- Carries a quarter turn from a door handle to a switch on the cabinet's back plate. Sizes are measured from that plate.
- Switch end: a square socket in a plastic neck 13 mm across, from 54 to 72.3 mm. An M3 cross screw at 69 mm threads into this part and holds it.
- Door end: a coupling head takes the last 13 mm and is clamped by a set screw. The end must stand 7 mm beyond the door's outer face.
- That face lies anywhere from 110 to 175 mm, so fitters adapt the length on site with hand tools.
- Both sockets are made to suit this part's section.
- Torque: 150 N on a 55.3 mm handle, 8.3 Nm, when a contact has welded. It may then twist by 6° at most, or the handle would come too near OFF.
- Pull on the locked door: 300 N.
- Dry cabinet; 50,000 a year.

The length is settled on site, so this is a plain square bar that works wherever it is cut. It is sawn from drawn C45 and zinc plated. It is not hardened, because a fitter must get through it with a hacksaw.

- **Section, 6 mm square:** 8300 / (0.208 x 6³) = 185 MPa in shear, equivalent to 320 MPa. Drawn C45 yields at about 550 MPa. A 5 mm bar would reach 553 MPa.
- **Twist:** over the 117 mm between the sockets, 8.3 Nm turns it by 3.8°. A 5 mm bar would give about 8°.
- **Length, 148 mm:** the brief's doors need 63 to 128 mm, so 20 mm is spare.
- **Cross hole:** tapped M3 right through, 15 mm from the switch end. The other end has no hole, so nothing needs drilling after the cut. The door's pull gives only 300 / 18 = 17 MPa here. The hole lies 3.3 mm inside the neck, where much of the torque is still in the bar, so it needs a torque test.

The part in build123d (millimetres):

```python
"""Shaft. The door end is plain, and is sawn to the cabinet's depth

Origin at the middle of the switch end, 54 mm from the back plate; z runs toward the door.
"""

from build123d import *

DRAFT = 0.5
SHUT_OFF = 3  # the lean of edges where a mould's halves shut on each other
CUT = Mode.SUBTRACT
DECK = 43
SOCKET_Z = 11
CROSS_Z = 26
DOOR = 197
SHAFT, SHAFT_R = 6, 0.5
HEAD_SOCKET = 13
HEAD_Z = -8
SHAFT_Z = DECK + SOCKET_Z
SHAFT_L = DOOR + HEAD_Z + HEAD_SOCKET - SHAFT_Z


def pad(outline, z0, z1, at=((0, 0),), mode=Mode.ADD, draft=DRAFT, ease=0, lean=None):
    """Extrudes an outline from z0 to z1 at each place, with draft toward z1; ease rounds the edges there.

    lean names an axis: the two end faces along it take the shut-off angle.
    """
    way = 1 if z1 > z0 else -1
    solid = extrude(outline, abs(z1 - z0), dir=(0, 0, way), mode=Mode.PRIVATE).solid()
    if draft:
        solid = solid.draft(solid.faces().filter_by(Plane.XY, reverse=True), Plane.XY, way * draft)
    if lean:
        ends = solid.faces().sort_by(lean)
        solid = solid.draft([ends[0], ends[-1]], Plane.XY, way * SHUT_OFF)
    if ease:
        solid = solid.fillet(ease, solid.faces().sort_by(Axis.Z, reverse=way > 0)[0].edges())
    with Locations(*[(x, y, z0) for x, y in at]):
        add(solid, mode=mode)


def block(w, h, z0, z1, at=((0, 0),), mode=Mode.ADD, r=0, draft=DRAFT, ease=0, lean=None):
    """A drafted wall or pocket."""
    with BuildSketch() as outline:
        RectangleRounded(w, h, r) if r else Rectangle(w, h)
    pad(outline.sketch, z0, z1, at, mode, draft, ease, lean)


with BuildPart() as shaft:
    block(SHAFT, SHAFT, 0, SHAFT_L, r=SHAFT_R, draft=0)
    with Locations(Plane.XZ.shift_origin((0, 0, CROSS_Z - SOCKET_Z))):
        Cylinder(1.5, 2 * SHAFT, mode=CUT)  # M3

result = shaft.part
```
